When a rubber plug is moulded round its sockets, the rubber must not get in among their spring fingers; this part keeps it out and stays in the plug for good. Datum is the end of the lead's jacket, which is 4.2 mm across. Forward of it the socket is 3.9 mm across for 6 mm, where it is crimped on the lead, then 4.2 mm up to its tip at 19 mm. A 3.18 mm pin entering from the front spreads the tip to nearly 4.5 mm. Three sockets stand on a 7 mm circle, 6.1 mm apart, and rubber has to flow between them. The yearly need is 300,000.

Any seam would let rubber through under moulding pressure, so I use seamless brass tube, sawn to length and then swaged over the socket. C260 is ductile enough to close without splitting.

The tube is 5.2 mm outside with a 0.3 mm wall, which leaves nearly 0.9 mm for rubber between neighbours. Its 4.6 mm bore clears the spread finger tips by about 0.06 mm a side; that is tight, but a larger tube would narrow the rubber.

It is 24 mm long. The rear 4 mm is swaged to 4.0 mm inside and grips the jacket, which shuts the back. The next part closes on the socket's crimp and binds it. The front ends 1 mm beyond the fingers and turns in to a 3.5 mm mouth. This passes the pin with 0.16 mm a side, and gives the mould a rim to shut against.

CAD program (OpenSCAD, mm):

```openscad
// Contact hood. A seamless tube that keeps the plug's rubber out of the socket, and binds its crimp.

$fn = 96;

LEAD_D = 4.2;
CRIMPED_D = 2.9;  // the strands as crimped, their section reduced by 17%
CONTACT_L = 19;
CONTACT_T = 0.46;
CONTACT_BORE = 3.3;
CRIMP_L = 6;
HOOD_D = 5.2;
HOOD_BORE = 4.6;
MOUTH_D = 3.5;
HOOD_TO = CONTACT_L + 1;
GRIP_D = LEAD_D - 0.2;  // the jacket as the hood squeezes it
GRIP_L = 4;

// A round body between two outlines of r, z.
module turned(outside, inside) {
    rotate_extrude()
        polygon(concat(outside, [for (i = [len(inside) - 1 : -1 : 0]) inside[i]]));
}

// Outer radius of a barrel once it is closed on so many mm2.
function crimped_r(outside, bore, copper) =
    round(100 * sqrt((pow(outside, 2) - pow(bore, 2)) / 4 + copper / PI)) / 100;

// Outer radius of the contact's crimp.
crimp = crimped_r(CONTACT_BORE + 2 * CONTACT_T, CONTACT_BORE, PI * pow(CRIMPED_D, 2) / 4);

// Inside and outside, r, z: on the jacket, on the contact's crimp, clear of its fingers, the mouth.
inside = [
    [GRIP_D / 2, -GRIP_L],
    [GRIP_D / 2, 0],
    [crimp, 0.5],
    [crimp, CRIMP_L],
    [HOOD_BORE / 2, CRIMP_L + 1],
    [HOOD_BORE / 2, CONTACT_L],
    [MOUTH_D / 2, HOOD_TO]
];
outside = [for (p = inside) [crimped_r(HOOD_D, HOOD_BORE, PI * pow(p[0], 2)), p[1]]];

turned(outside, inside);
```
